This part joins two folding propeller blades to a drone's motor. Datum: the rotor's axis, at the motor bell's top face.

- Bell: top face 27 across, with two M3 threads 9.5 from the axis, square to the blades. A shaft collar of 9.96 stands 3 above it, and a 3 mm pin goes on up.
- Blades: root 4 thick and 17 wide, with a pivot hole of 6.1 and the tip 244 beyond it. The disc must measure 533.
- A thrust washer of 0.5 lies on each side of a root.
- A cap plate, 1.5 thick, covers both roots and is bolted down over the pivots.
- Blades fold by hand, 86 degrees back and 97 forward. Tightening the bolts must not clamp them.
- At 4,700 rpm each blade pulls outward with 513 N.
- Four per aircraft, 400 a year.

The disc of 533 and the blade's 244 put each pivot 22.5 from the axis. A plain bolt as pivot would be bent by the blade and would clamp it when tightened. I mill a boss of 6 on the bar for each blade instead. It is 5.1 high, which is the root's 4, two washers of 0.5 and 0.1 of play, so that the cap seats on the boss and not on the blade. A boss of 5 leaves no play: if root and washers come out only 0.05 too thick together, the cap misses the boss and the bolt clamps the blade. Root and washers together may measure 5.05 at most, and the boss's height is held to 0.03 either way, so at least 0.02 of play is left.

With the blade lifted by its play, the pull acts 2.6 above the boss's foot: 513 x 2.6 / 19.9 mm3 = about 67 MPa, with the M3 thread through its middle counted out. That suits 7075.

The bar is 4.5 thick and, like the roots, 17 wide. The motor's screws lie 9.5 out, beyond that width, so the middle widens to a disc of 27. A pilot bore of 10 centres the bar on the shaft's collar. It is reamed in the same set-up as the bosses, which keeps both blades equally far out.

The model, in FreeCAD:

```python
"""Hub bar."""

import math
import FreeCAD as App
import Part
from FreeCAD import Vector

CLEAR = {2.5: 2.9, 3: 3.4, 4: 4.5}  # clearance holes
HUB_T = 4.5
HUB_W = 17
HUB_D = 27
HUB_PITCH = 19
HUB_PILOT = 10
BLADE_BOLT = 22.5
BLADE_T = 4
PIVOT_D = 6
THRUST_T = 0.5
BLADE_PLAY = 0.1  # keeps the bolted cap from clamping the blade
PIVOT_H = BLADE_T + 2 * THRUST_T + BLADE_PLAY


def rod(at, way, d, length):
    return Part.makeCylinder(d / 2, length, Vector(*at), way)


def circle_points(d, count, start=0):
    return [(d / 2 * math.cos(a), d / 2 * math.sin(a)) for a in (math.radians(start + 360 / count * k) for k in range(count))]


def bar_outline(radius):
    """A slot and a disc, with the corners that a cutter of this radius can't reach filled."""
    w, r = HUB_W / 2, HUB_D / 2
    cx = w + radius
    cy = math.sqrt((r + radius) ** 2 - cx ** 2)
    center = Vector(cx, cy, 0)
    on_disc = center * (r / (r + radius))
    on_side = Vector(w, cy, 0)
    middle = center + ((on_disc - center) + (on_side - center)).normalize() * radius

    def flip(p):
        return Vector(-p.x, p.y, 0)

    edges = []
    for s in (1, -1):
        side_end = Vector(w, BLADE_BOLT, 0)
        edges += [
            Part.Arc(flip(on_disc) * -s, Vector(s * r, 0, 0), on_disc * s).toShape(),
            Part.Arc(on_disc * s, middle * s, on_side * s).toShape(),
            Part.LineSegment(on_side * s, side_end * s).toShape(),
            Part.Arc(side_end * s, Vector(0, s * (BLADE_BOLT + w), 0), flip(side_end) * s).toShape(),
            Part.LineSegment(flip(side_end) * s, flip(on_side) * s).toShape(),
            Part.Arc(flip(on_side) * s, flip(middle) * s, flip(on_disc) * s).toShape(),
        ]
    return Part.Face(Part.Wire(edges))


Z = Vector(0, 0, 1)
PIVOTS = circle_points(2 * BLADE_BOLT, 2, 90)

bar = bar_outline(6).extrude(Z * HUB_T)
bar = bar.multiFuse([rod((x, y, HUB_T), Z, PIVOT_D, PIVOT_H) for x, y in PIVOTS]).removeSplitter()
for (x, y), d in [((0, 0), HUB_PILOT), *[(p, CLEAR[3]) for p in circle_points(HUB_PITCH, 2)], *[(p, 3) for p in PIVOTS]]:
    bar = bar.cut(rod((x, y, 0), Z, d, HUB_T + PIVOT_H))

result = bar
Part.show(result)
```
